An air conditioner on the wall of a control cabinet draws cabinet air through a 340 × 234 mm window in its 1.52 mm steel back, and this part must cover the window and carry the fan, so that both come out together through a 376 × 260 mm cut-out in the cabinet. Measured from the window's centre, the back has 3.2 mm pilot holes at x ±178, z ±90; the fan's inlet ring has a 182 mm mouth, a 228 mm flange and four 4.5 mm holes on a 212 mm circle at 45°, shared with a finger guard on the cabinet side; the fan's bracket has 5.5 mm holes at x ±157, z ±26 and x ±127, z ±72. The fan weighs 1.4 kg and turns at 2,600 rpm near a 2,850 rpm compressor, cabinet air lies on both sides, and we build 2,000 units a year.

The part closes a window, holds a fan and must pass through the cabinet's cut-out, so a flat plate is enough. It is laser-cut from 1.52 mm galvanised steel, with no bends.

At 370 × 250 mm it laps the window by 15 mm at the sides and 8 mm above and below. That still leaves 3 mm and 5 mm all round in the cut-out. The side laps hold four 5 mm holes for 4.2 mm tapping screws. There is no gasket, because a leak here only passes cabinet air to cabinet air.

The round opening is 182 mm, the same as the ring's mouth, so no edge stands in the inflow. Four 4.5 mm holes let one set of M4 screws hold guard and ring together. Eight 4 mm holes take press-in M4 studs for the bracket, so its nuts go on from the duct side.

With the bracket, the lowest natural frequency is estimated near 60 Hz, above the fan's 43 Hz and the compressor's 47.5 Hz. That is still to be tested.

The part in CadQuery (millimetres):

```python
"""Inside fan plate. It carries guard, inlet ring and bracket, and is screwed to the back of the chassis.

It is drawn lying flat, with the origin on the window's centre: the brief's z runs along y here, and z = 0 is the face that lies on the back."""

import math
import cadquery as cq

HEAVY = 1.52
M4_HOLE = 4.5
WIDE_HOLE = 5
FAN_PLATE_W = 370
FAN_PLATE_H = 250
FAN_PLATE_SCREW_X, FAN_PLATE_SCREW_ZS = 178, (-90, 90)
INSIDE_FAN = dict(d=220, high=71, eye=159, blades=11, z=905, amps=0.4, half=145)
RING_GAP = 2.5
RING_R = 14
RING_CIRCLE = 212
BRACKET_W = 120
BRACKET_RELIEF = 5
SIDE_LEG_W = 26
STUD_OUT = 12
STUD_PITCH = 52


def polar(r, angle):
    return r * math.cos(math.radians(angle)), r * math.sin(math.radians(angle))


def square_on(circle):
    return [polar(circle / 2, 45 + 90 * k) for k in range(4)]


def both_sides(x, zs):
    return [(s * x, z) for s in (-1, 1) for z in zs]


def bracket_studs(fan):
    """Two under each end leg of a fan's bracket, one under each side leg."""
    x, y = fan["half"] - BRACKET_RELIEF - SIDE_LEG_W / 2, BRACKET_W / 2 + STUD_OUT
    return both_sides(fan["half"] + STUD_OUT, (-STUD_PITCH / 2, STUD_PITCH / 2)) + both_sides(x, (-y, y))


FAN_PLATE_HOLES = both_sides(FAN_PLATE_SCREW_X, FAN_PLATE_SCREW_ZS)


def ring_mouth(fan):
    return fan["eye"] - 2 * RING_GAP + 2 * RING_R


plate = (
    cq.Workplane("XY")
    .box(FAN_PLATE_W, FAN_PLATE_H, HEAVY, centered=(True, True, False))
    .edges("|Z")
    .fillet(5)
    .faces(">Z")
    .workplane(origin=(0, 0, HEAVY))
    .pushPoints([(0, 0)])
    .hole(ring_mouth(INSIDE_FAN))
    .pushPoints(bracket_studs(INSIDE_FAN))
    .hole(4)
    .pushPoints(square_on(RING_CIRCLE))
    .hole(M4_HOLE)
    .pushPoints(FAN_PLATE_HOLES)
    .hole(WIDE_HOLE)
)

result = plate
```
